The front cover of a small planetary gearbox holds the output shaft's bearings and bolts to the customer's bracket. Zero is its joint with the ring gear; forward is positive.

Behind: the ring gear is 36 mm across, with a 25.00 mm register 1.35 deep. The carrier, 21.6 mm across, turns up to -0.5. Four M2.5 x 25 socket screws on a 29.5 mm circle, heads 4.5 x 2.5, clamp the housing; their threads lie between -14 and -19.5.

In front: the bracket has a 22 mm centring hole, 3 deep, and four M3 screws on a 28 mm circle that enter 5 mm. The mounting face may lie up to 11 mm forward, and no screw head may stand out of it.

Two bearings, 8 x 16 x 5, carry the shaft and take its thrust of 50 N either way. A belt pulls 100 N, 10 mm beyond the mounting face. Grease must stay in. 30,000 a year.

The belt's pull acts on two bearings set close together, so their seats must share one axis. The cover is round, and turning it from 6061-T6 bar cuts both seats in one chucking.

The seats are 15.994 mm, slightly tight so that the outer rings do not creep. One opens at each end, and a 1.5 mm shoulder with a 14 mm hole lies between them and takes thrust from either side. The front seat reaches into the pilot, which saves length. The bearings' centres are 6.5 mm apart, and the front one carries 100 x 17 / 6.5 = 262 N.

The mounting face is at 9.5. The pilot is 21.98 mm across and 2 high. The M3 threads are 6 mm deep in blind holes, so grease cannot leave through them. They alternate with the housing screws, whose heads are sunk 3 mm; the tips then end at -18.5, inside their threads.

At the back a 24.98 mm spigot, 0.8 high, centres in the ring. Its 22.6 mm bore clears the carrier. Black anodising protects the outside.

The part in CadQuery (millimetres):

```python
"""Cover."""

import cadquery as cq

PILOT_D = 22
PILOT_H = 2
PLAY = 0.02
LEAD_IN = 0.2
RACE_FIT = 0.006
M3 = 3
M3_CORE = 2.5
BEARING_D = 16
BEARING_W = 5
BARREL_D = 36
COVER_L = 9.5
EDGE = 0.3
SEAM = 0.15
SPIGOT_D = 25
SPIGOT_H = 0.8
SPIGOT_BORE = 22.6
SHOULDER_D = 14
MOUNT_PCD, MOUNT_THREAD_L, MOUNT_DRILL_L = 28, 6, 7.5  # four M3 in the output face
CASE_PCD = 29.5
CASE_CLEAR = 2.7
CASE_HEAD_D = 4.8
CASE_HEAD_DEPTH = 3

nose = COVER_L + PILOT_H
cover = (
    cq.Workplane("XY")
    .circle(BARREL_D / 2)
    .extrude(COVER_L)
    .faces("<Z").edges().chamfer(SEAM)
    .faces(">Z").edges().chamfer(EDGE)
    .faces(">Z").workplane()
    .circle((PILOT_D - PLAY) / 2)
    .extrude(PILOT_H)
    .faces(">Z").edges().chamfer(SEAM)
    .faces("<Z").workplane()
    .circle((SPIGOT_D - PLAY) / 2)
    .extrude(SPIGOT_H)
    .faces("<Z").edges().chamfer(LEAD_IN)
    .faces("<Z").workplane()
    .circle(SPIGOT_BORE / 2)
    .cutBlind(-SPIGOT_H)
    .faces("<Z").workplane()
    .hole(SHOULDER_D)
)

# seats of the two bearings 688
seat_r = (BEARING_D - RACE_FIT) / 2
mouth_r = BEARING_D / 2 + LEAD_IN
seat = (
    cq.Workplane("XZ")
    .polyline([
        (0, 0),
        (mouth_r, 0),
        (seat_r, mouth_r - seat_r),
        (seat_r, BEARING_W),
        (0, BEARING_W),
    ])
    .close()
    .revolve(360, (0, 0, 0), (0, 1, 0))
)
cover = cover.cut(seat).cut(seat.mirror("XY").translate((0, 0, nose)))

result = (
    cover.copyWorkplane(cq.Workplane("XY", origin=(0, 0, COVER_L)))
    .polarArray(MOUNT_PCD / 2, 45, 360, 4)
    .cboreHole(M3_CORE, M3, MOUNT_THREAD_L, MOUNT_DRILL_L)
    .polarArray(CASE_PCD / 2, 0, 360, 4)
    .cboreHole(CASE_CLEAR, CASE_HEAD_D, CASE_HEAD_DEPTH)
)
```
